A robot arm's base is open underneath, and this part closes the opening against dust and splashes while leaving it accessible on the bench. Taking the base's vertical axis and its flat underside as datums, the opening is 172 mm across, and round it a seat 197 mm across lies 5 mm above the underside. The seat has four M3 threads on a 184 mm circle, at 45° to the base's sides, and a sponge ring that is 1.4 mm thick when squeezed. The base stands on a flat steel plinth, so nothing may reach below the underside, including screw heads 1.65 mm high. It carries no load; 200 are needed a year.

The seat leaves 5 mm of depth for everything. The squeezed sponge takes 1.4 and the screw heads 1.65, so the plate may be at most 1.95 mm thick. I take 1.5 mm steel, which leaves the heads 0.45 mm clear of the plinth.

It is a plain disc of 196 mm, with 0.5 mm of play all round in its seat, and covers the sponge out to its edge. Four 3.4 mm holes on the 184 mm circle leave 4.3 mm of metal outside them. A laser cuts outline and holes in one go, and no bends are needed, since the disc only has to press a soft ring. It is hidden under the base, so zinc plating is enough against rust.

CAD program (FreeCAD, mm):

```python
"""Bottom plate. Z = 0 is the face that presses the sponge, 3.6 mm above the base's underside; Z points down, toward the plinth."""

import math
import FreeCAD as App
import Part
from FreeCAD import Vector


def ring(pcd, count, start=0.0, at=(0, 0)):
    """Places evenly spaced on a bolt circle."""
    turns = [math.radians(start + 360 * k / count) for k in range(count)]
    return [(at[0] + pcd / 2 * math.cos(t), at[1] + pcd / 2 * math.sin(t)) for t in turns]


M3_CLEAR = 3.4
BOTTOM_D = 196
BOTTOM_SCREWS = ring(184, 4, 45)
SHEET_T = 1.5

plate = Part.makeCylinder(BOTTOM_D / 2, SHEET_T)
holes = [Part.makeCylinder(M3_CLEAR / 2, SHEET_T + 2, Vector(x, y, -1)) for x, y in BOTTOM_SCREWS]

result = plate.cut(holes)
Part.show(result)
```
